- Output side of a slipping clutch in a toy gearbox: it takes torque from a loose wheel and drives a crank wheel.
- Runs on a fixed steel axle, 2 mm across, between two walls. Datum: the front wall's inner face; the rear wall is 13.8 mm away.
- Loose wheel: from 6.6 to 8.6 mm, bore 5.0. Three ridges on its rear face, 0.5 high, between 5 and 7 mm radius, with 45 degree flanks and a 0.6 mm crest.
- Spring before that wheel: 5.0 inside, 9.2 free, 0.47 N/mm; it must press with about 2.2 N.
- Its seat is a ring: bore 3.92, outside 6, 1.8 long.
- Crank wheel: 36 teeth, module 0.5, 20 degrees, axis 15 mm away, from 10.5 to 13.3 mm; it turns 1.5 times slower.
- Slips at 27 mN m; 140 rpm, greased.
- Yearly need: 100,000.

Sleeve, flange and teeth share one axis and one torque, so they are one acetal moulding, parted at the flange. Acetal runs on the steel axle and takes the rubbing ridges.

The ratio gives 24 teeth. They are 3.5 mm wide and cover the crank wheel's full face; at slip they carry 27 mN m / 6 mm = 4.5 N.

The flange is 15 mm across and 1.4 mm thick, which leaves 0.5 mm to the crank wheel. Its six notches are 0.05 mm wider per side than the ridges and start at 4.6 mm radius, so the ridges drop in fully.

The sleeve tapers slightly from the flange and ends in a shoulder. The ring is pressed onto a 4.0 mm seat up to that shoulder, which fixes the spring at 4.5 mm, and so 2.2 N, without adjustment.

A ring-shaped hollow under the teeth leaves about 1.2 mm both there and round the axle, so the thick end doesn't sink. The piece is 13.2 mm long, with 0.3 mm of play at each wall.

CAD program (CadQuery, mm):

```python
"""Clutch pinion. Sleeve, notched flange and the pinion that drives the cranks; z = 0 is the clutch wheel's front face."""

from math import acos, cos, degrees, radians, sin, tan
import cadquery as cq

PIN_DRAFT = 0.6
LEAD_IN = 0.3
MODULE, BACKLASH = 0.5, 0.1
DRIVE_TEETH = 24
BOX_FRONT = -10
BOX_BACK = 7
BOX_WALL = 1.6
CLUTCH_Y = -1.8
WHEEL_W = 2
FLANGE_W = 1.4
AXLE_D = 2
AXLE_POST_D = 4.2
AXLE_PLAY = 0.3
CLUTCH_SLEEVE_D, CLUTCH_FLANGE_D, DOG_H, DOG_SPAN, DOG_RELIEF = 4.8, 15, 0.5, (5, 7), 0.4  # the dogs' radii, and their room in the notches toward the axis
CLUTCH_COLLAR_L = 1.8
COLLAR_SEAT_D = 4
DRIVE_HOLLOW_D = 8.2
CLUTCH_SPRING = dict(wire=0.4, outer=5.8, active_coils=3, free_length=9.2, fitted_length=CLUTCH_Y - (BOX_FRONT + BOX_WALL + AXLE_PLAY + CLUTCH_COLLAR_L))


def slope(angle):
    return tan(radians(angle))


def post(root, tip, d):
    """A drafted post along z, d across at its tip."""
    length = abs(root - tip)
    cone = cq.Solid.makeCone(d / 2, d / 2 + length * slope(PIN_DRAFT), length, cq.Vector(0, 0, tip), cq.Vector(0, 0, root - tip))
    return cq.Workplane(obj=cone)


def toothed(count, start, end):
    """An involute spur gear of 20 degrees, with a tooth on +x."""
    pitch = MODULE * count / 2
    base, tip, root = pitch * cos(radians(20)), pitch + MODULE, pitch - 1.25 * MODULE

    def half(r):
        pressure = acos(min(base / r, 1))
        return 90 / count + degrees(slope(20) - radians(20) - tan(pressure) + pressure - BACKLASH / 4 / pitch)

    def at(k, r, way):
        angle = radians(360 * k / count + way * half(r))
        return r * cos(angle), r * sin(angle)

    gear = cq.Workplane("XY", origin=(0, 0, start)).moveTo(*at(0, root, -1))
    for k in range(count):
        if k > 0:
            gear = gear.lineTo(*at(k, root, -1))
        gear = (
            gear.lineTo(*at(k, base, -1))
            .threePointArc(at(k, pitch, -1), at(k, tip, -1))
            .lineTo(*at(k, tip, 1))
            .threePointArc(at(k, pitch, 1), at(k, base, 1))
            .lineTo(*at(k, root, 1))
        )
    return gear.close().extrude(end - start)


def dogs(count, z, span, grow=0):
    """The clutch's ridges between two radii, with flanks of 45 degrees."""
    crest, foot = 0.3 + grow, 0.7 + DOG_H + grow
    ridge = (
        cq.Workplane("YZ", origin=(span[0], 0, z))
        .polyline([(-foot, -0.4), (foot, -0.4), (crest, DOG_H), (-crest, DOG_H)])
        .close()
        .extrude(span[1] - span[0])
    )
    return [ridge.rotate((0, 0, 0), (0, 0, 1), 360 * k / count) for k in range(count)]


seat, top = -CLUTCH_SPRING["fitted_length"], BOX_BACK - BOX_WALL - 0.3 - CLUTCH_Y

pinion = cq.Workplane("XY", origin=(0, 0, WHEEL_W)).circle(CLUTCH_FLANGE_D / 2).extrude(FLANGE_W)
for notch in dogs(6, WHEEL_W, (DOG_SPAN[0] - DOG_RELIEF, CLUTCH_FLANGE_D), 0.05):
    pinion = pinion.cut(notch)
pinion = pinion.union(toothed(DRIVE_TEETH, WHEEL_W + FLANGE_W, top))

hollow = post(top, WHEEL_W + FLANGE_W + 0.4, DRIVE_HOLLOW_D).cut(post(WHEEL_W, top, AXLE_POST_D + 0.2))
pinion = pinion.cut(hollow)

collar = (
    cq.Workplane("XY", origin=(0, 0, seat - CLUTCH_COLLAR_L))
    .circle(COLLAR_SEAT_D / 2)
    .extrude(CLUTCH_COLLAR_L)
    .faces("<Z")
    .edges()
    .chamfer(LEAD_IN)
)
pinion = pinion.union(post(WHEEL_W, seat, CLUTCH_SLEEVE_D - 0.12)).union(collar)

for end in (seat - CLUTCH_COLLAR_L, top):
    pinion = pinion.cut(post(end, WHEEL_W + FLANGE_W, AXLE_D + 0.1))

result = pinion
```
